In a servo's gear train, this double gear takes the motor's speed down twice: 2.89:1 on the way in and 3.11:1 on the way out. It turns freely on a fixed 0.6 mm steel pin, at about 8,700 rpm, with 0.7 mN·m in a stall.

Heights are from the 1.5 mm boss it stands on. The deck lies 0.15 below that. The motor's pinion has 9 teeth, module 0.2, 25°, shift +0.35, is 3.5 mm away and reaches from −0.35 to 1.55. The wheel to be driven has 28 teeth, module 0.2, 25°, shift −0.3, is 3.7 mm away and lies from 0.95 to 1.65. A further gear on the same pin stands on top of this one at 1.75.

Grease is allowed. Plan for 200,000 a year.

The two ratios fix the teeth: 26 on the wheel and 9 on the pinion above it. I mould both in one piece of acetal, so no joint has to carry the torque, and the bore runs straight on the pin with 0.02 mm of play.

The wheel is 0.7 mm wide. The pinion's teeth carry about 0.7 / 0.9 = 0.8 N in a stall, or 0.8 / (0.7 × 0.2 × 0.4) = 14 MPa with a form factor of 0.4, so this light stage needs no more width. The pinion ends at 1.75 mm, where its flat top carries the next gear.

Gate stubs could drag on the deck, only 0.15 mm below. Three gates therefore sit in dimples 0.25 mm deep, on a ring of 1.5 mm radius. Three, evenly spread, also help the wheel fill round.

CAD program (CadQuery, mm):

```python
"""First gear."""

import math
import cadquery as cq

LEAD_IN, LEAD_ANGLE = 0.3, 30  # length and slope of the chamfers that lead one piece into another
GAP = 0.15
BORE_PLAY = 0.02
END_FLOAT, WHEEL_GAP = 0.2, 0.25  # of each stack of gears; between wheels that overlap, more than float and tilt together
SHOULDER = 17.4
WALL = 0.8
DECK_TOP = 11.45
CEILING = SHOULDER - WALL
STAGES = [(0.2, 9, 26, 0.7), (0.2, 9, 28, 0.7), (0.2, 9, 28, 0.7), (0.2, 9, 28, 1.5), (0.25, 9, 26, 2.9)]
PRESSURE_ANGLE = 25
SHIFTS = [(0.35, -0.35), (0.3, -0.3), (0.3, -0.3), (0.3, -0.3), (0.45, -0.35)]  # of pinion and wheel, in modules; the first and the last leave a rim round the bore
ADDENDA, THINNING = (0.9, 1.05), 0.05  # in modules; contact ratio 1.25 to 1.29, and above 1 with all play and scatter
TIP_CLEARANCE = 0.05
WHEEL_Z = [DECK_TOP + GAP + sum(stage[3] + WHEEL_GAP for stage in STAGES[:k]) for k in range(5)]
OUTPUT_WHEEL_TOP = WHEEL_Z[4] + STAGES[4][3]
THRUST_H = 0.15  # the bosses on which gears 3 and 4 stand, on the pinions of gears 1 and 2
PINION_TOP = [WHEEL_Z[2] - THRUST_H, WHEEL_Z[3] - THRUST_H, CEILING - END_FLOAT, OUTPUT_WHEEL_TOP]
GATES, GATE_RING_R, DIMPLE_D, DIMPLE_H = 3, 1.5, 0.9, 0.25
PIN_D = 0.6
GEAR_BORE = PIN_D + BORE_PLAY


def polar(radius, angle):
    return radius * math.cos(math.radians(angle)), radius * math.sin(math.radians(angle))


def lean(height, angle):
    """What a drafted face moves in over that height."""
    return abs(height) * math.tan(math.radians(angle))


def gear_section(stage, pinion):
    """Involute teeth of a stage's pinion or wheel, the first of them on +X. Pinions are shifted out and a little topped; wheels are shifted in."""
    own = 0 if pinion else 1
    module, teeth = STAGES[stage][0], STAGES[stage][1 + own]
    shift, addendum, mate = SHIFTS[stage][own], ADDENDA[own], ADDENDA[1 - own]
    pressure = math.radians(PRESSURE_ANGLE)
    base, foot, tip = module * teeth / 2 * math.cos(pressure), module * (teeth / 2 + shift - mate), module * (teeth / 2 + shift + addendum)
    root, flank = foot - TIP_CLEARANCE, max(base, foot)

    def half(radius):
        roll = math.acos(min(base / radius, 1))
        return math.degrees((math.pi / 2 + 2 * shift * math.tan(pressure) - THINNING) / teeth + math.tan(pressure) - pressure - math.tan(roll) + roll)

    section = cq.Workplane("XY").moveTo(*polar(foot, -half(foot)))
    for k in range(teeth):
        middle = 360 * k / teeth
        if foot < base:
            section = section.lineTo(*polar(base, middle - half(base)))
        rise, fall = [
            [polar(radius, middle + side * half(radius)) for radius in (flank, (flank + tip) / 2, tip)]
            for side in (-1, 1)
        ]
        section = (
            section.threePointArc(rise[1], rise[2])
            .lineTo(*fall[2])
            .threePointArc(fall[1], fall[0])
        )
        if foot < base:
            section = section.lineTo(*polar(foot, middle + half(foot)))
        section = section.threePointArc(
            polar(root, middle + 180 / teeth), polar(foot, middle + 360 / teeth - half(foot))
        )
    return section.close()


stage = 0

height = PINION_TOP[stage] - WHEEL_Z[stage]
wheel = gear_section(stage, pinion=False).extrude(STAGES[stage][3])
pinion = gear_section(stage + 1, pinion=True).extrude(height)

radius = GEAR_BORE / 2
bore = (
    cq.Workplane("XZ")
    .polyline([(0, 0), (radius + lean(LEAD_IN, LEAD_ANGLE), 0), (radius, LEAD_IN), (radius, height), (0, height)])
    .close()
    .revolve(360, (0, 0, 0), (0, 1, 0))
)
dimples = (
    cq.Workplane("XY")
    .polarArray(GATE_RING_R, 0, 360, GATES)
    .circle(DIMPLE_D / 2)
    .extrude(DIMPLE_H, taper=LEAD_ANGLE)
)

result = wheel.union(pinion).cut(bore).cut(dimples)
```
